A servo motor's front ball bearing sits in an aluminium bracket that runs hot. This ring lies between the two and keeps the bearing's seat true.

Requirements:
- Bearing: 90 mm outside, 23 mm wide. Its outer ring must slide in without force, yet have little play from 20 to 90 °C. It stands still under 1.9 kN radial.
- Bracket: A356 aluminium, bore 94 mm, 22.9 mm deep to a flat floor, in a hub 116 mm across.
- The bearing rests on the same floor. A flat plate over the bore clamps the bearing and must touch nothing else first.
- The ring must stay tight in the bracket over the whole temperature range.
- 4,000 a year.

An aluminium seat would grow about 90 x 10⁻⁵ x 70 = 0.06 mm more than the bearing by 90 °C, and the outer ring could creep. A free ring of C45 would grow with the bearing; pressed into the bracket, it partly follows the aluminium. It is turned from tube.

The outside is 94.1 mm, a press fit of 0.1 mm. The bracket outgrows it by about 0.07 mm when hot, so some 0.03 mm of grip is left.

Pressing squeezes the 2 mm wall inward. I expect the bore to close by 0.07 mm, so it is turned to 90.055 mm and should end at 89.985 mm, inside M7. The first rings pressed in must be measured to confirm that.

The squeeze eases as the bracket warms. The bracket outgrows the ring by 0.066 mm, and the bore reopens by 0.7 of that, 0.046 mm. A sliding seat of 90.015 mm, inside H7, would therefore have 0.015 + 0.046 = 0.061 mm of play at 90 °C, against 0.078 mm in bare aluminium, and miss the need for little play. The M7 seat has none at 20 °C and 0.046 - 0.015 = 0.031 mm at 90 °C, which is within what H7 allows a cold seat.

A cold M7 seat would take force, so the bracket and its ring are warmed to about 90 °C before the bearing goes in. The ring's steel then also grows by 90 x 1.15 x 10⁻⁵ x 70 = 0.07 mm, and the cold bearing slides in with 0.10 mm to spare.

At 22.7 mm long the ring lies 0.2 mm below the bracket's face, so the plate bears on the bearing alone. Chamfers of 0.6 mm on all edges lead ring and bearing in.

CAD program (FreeCAD, mm):

```python
"""Front insert."""

import FreeCAD as App
import Part
from FreeCAD import Vector

FRONT_BEARING = (40, 90, 23)
FRONT_INSERT_D, INSERT_FIT, INSERT_EDGE = 94, 0.1, 0.6  # steel seats for the bearings
FRONT_SEAT_CLOSES = 0.07
FRONT_SEAT_FIT = 0.015  # M7 once the insert is in, as the seat reopens when hot; the bracket is warmed to 90 degrees to take the bearing


def half_section(points):
    """The (radius, z) outline of a round piece."""
    corners = [Vector(r, 0, z) for r, z in points]
    return Part.Face(Part.makePolygon(corners + corners[:1]))


def ring_section(bore, outside, z0, z1, edge):
    """The section of a ring with its four edges chamfered."""
    a, b = bore / 2, outside / 2
    return half_section([(a + edge, z0), (b - edge, z0), (b, z0 + edge), (b, z1 - edge), (b - edge, z1), (a + edge, z1), (a, z1 - edge), (a, z0 + edge)])


FRONT_INSERT = (FRONT_BEARING[1] - FRONT_SEAT_FIT + FRONT_SEAT_CLOSES, FRONT_INSERT_D + INSERT_FIT, FRONT_BEARING[2] - 0.3)  # bore, outside, length


def plain_ring(bore, outside, length, edge):
    return ring_section(bore, outside, 0, length, edge).revolve(Vector(0, 0, 0), Vector(0, 0, 1), 360)


result = plain_ring(*FRONT_INSERT, INSERT_EDGE)
Part.show(result)
```
